- Front and rear edge member of a robot's welded floor base, 4140 × 3080 over its outside. One part serves both edges.
- Datum: the member's middle. The base's top is 81 above the floor.
- Side members of the same height close the corners at right angles.
- Ties 76.2 square, flush on top, meet its inner face: at 0 and ±1270 on the front edge, at 0 and ±1390 on the rear.
- A foot plate, 140 square, sits in each inner corner. Its foot stands 1924 from the middle.
- Load: 3900 kg over 22 feet, so a tie may press on it with 1.7 kN.
- Cleanroom: no open ends or pockets that collect dust.
- 40 a year.

The ties are 76.2 square and flush, so I take the same square tube for the edge, with a 4.76 wall, in S235 that welds without trouble. If the rim alone carried the middle tie's 1.7 kN between its corner feet, 3.848 m apart, the moment would be 1.7 × 3.848 / 4 = 1.6 kN m. On a section modulus of 28 cm³ that is about 58 MPa.

A butt joint would leave an open tube end at every corner, to be capped and welded. I saw both ends at 45° instead: 4140 on the outer side and 3988 on the inner. The mitre closes the tube against the side member. A closed tube traps hot air during welding, so a 6 mm vent is drilled in the middle of the underside, where it doesn't face the room. The part is symmetric end to end, so turning it round makes the opposite edge.

The model, in CadQuery:

```python
"""Base long rim."""

import cadquery as cq

BASE_LENGTH = 4140
TUBE, TUBE_WALL, TUBE_CORNER = 76.2, 4.76, 9.5
RIM_X = (BASE_LENGTH - TUBE) / 2
TUBE_VENT = 6  # lets the air out in welding


def box_section(length, width, height, wall, corner):
    outside = cq.Workplane("XY").box(length, width, height).edges("|X").fillet(corner)
    inside = (
        cq.Workplane("XY")
        .box(length, width - 2 * wall, height - 2 * wall)
        .edges("|X")
        .fillet(corner - wall)
    )
    return outside.cut(inside)


def mitre_ends(tube, half):
    """Cuts both ends at 45 degrees, through X = +-half on Y = 0, with the long side toward +Y."""
    kept = (
        cq.Workplane("XY")
        .polyline([
            (-half + TUBE, -TUBE),
            (half - TUBE, -TUBE),
            (half + TUBE, TUBE),
            (-half - TUBE, TUBE),
        ])
        .close()
        .extrude(TUBE, both=True)
    )
    return tube.intersect(kept)


def make_base_long_rim():
    tube = box_section(2 * (RIM_X + TUBE), TUBE, TUBE, TUBE_WALL, TUBE_CORNER)
    tube = mitre_ends(tube, RIM_X)
    vent = (
        cq.Workplane("XY", origin=(0, 0, -TUBE / 2))
        .circle(TUBE_VENT / 2)
        .extrude(2 * TUBE_WALL, both=True)
    )
    return tube.cut(vent)


result = make_base_long_rim()
```
